Between the middle and right-hand glass doors of a display hutch stands a slim post. The middle door hangs on it; the right-hand door closes beside it.

- The post stands between a sill and a head rail, 376 mm apart, both 20 mm thick. Either may be cut up to 21 mm deep.
- The two doors' edges are 45 mm apart, and each door needs a gap of 2 to 3 mm.
- The middle door weighs 1.5 kg and is 379 mm wide. Its two hinges are on the post's left edge, each with two 3 x 16 mm screws. From the post's mid-height the screws lie 78.5 and 112.5 mm up and down, 9.5 mm behind the face.
- The right-hand door shuts against a block that is glued across the post's back, 30 to 90 mm above mid-height, and carries the door's catch.
- The post shows, and is stained red-brown.

60 a year are needed.

The doors leave 45 mm, and a 2.5 mm gap on each side makes the post 40 mm wide. It is cherry, 20 mm thick like the rails, so the frame's face is flat.

A tenon at each end, 8 mm thick, 32 mm wide and 20 mm long, is glued into the sill and head. That makes the piece 416 mm long overall. Shoulders of 4 mm at the edges and 6 mm at the faces cover the mortises. The tenons also keep the post from twisting when the door swings out, which a butt joint with a single screw would not.

The left edge has four 2.2 mm pilots for the hinge screws, 16 mm deep, which leaves 24 mm of wood behind them. The right edge stays plain, as its door only closes there, and the back stays flat for the block that stops it. The door hangs with about 15 N on the upper hinge, so the section is set by the gap and not by strength.

CAD program (FreeCAD, mm):

```python
"""The post, lying along x: its top is at -x, its left edge at -z and its face at y = 0."""

import FreeCAD as App
import Part
from FreeCAD import Vector

T = 20  # frame and doors
TENON_T, TENON_L, SHOULDER = 8, 20, 4
GAP = 2.5  # round each door
PILOT = {3: 2.2, 4: 3}  # drill for each wood screw
SMALL_PILOT_L = 16
MUNTIN_W = 40
WINDOW_H = 376
SASH_H = WINDOW_H - 2 * GAP
HINGE_IN = 90
HINGE_Y = -3.5
HINGE_HOLES_Y = 13
HINGE_HOLES_Z = (-17, 17)


def span(size, middle=0):
    return middle - size / 2, middle + size / 2


def hinge_heights(door_h):
    return span(door_h - 2 * HINGE_IN)


def hinge_holes(door_h, middle=0):
    return [middle + h + z for h in hinge_heights(door_h) for z in HINGE_HOLES_Z]


length = WINDOW_H
width = MUNTIN_W
door_h = SASH_H

member = Part.makeBox(length, T, width, Vector(-length / 2, 0, -width / 2))
tenon_w = width - 2 * SHOULDER
tenons = Part.makeBox(
    length + 2 * TENON_L,
    TENON_T,
    tenon_w,
    Vector(-length / 2 - TENON_L, (T - TENON_T) / 2, -tenon_w / 2),
)
pilots = [
    Part.makeCylinder(PILOT[3] / 2, SMALL_PILOT_L, Vector(x, HINGE_Y + HINGE_HOLES_Y, -width / 2))
    for x in hinge_holes(door_h)
]

result = member.fuse(tenons).cut(pilots).removeSplitter()
Part.show(result)
```
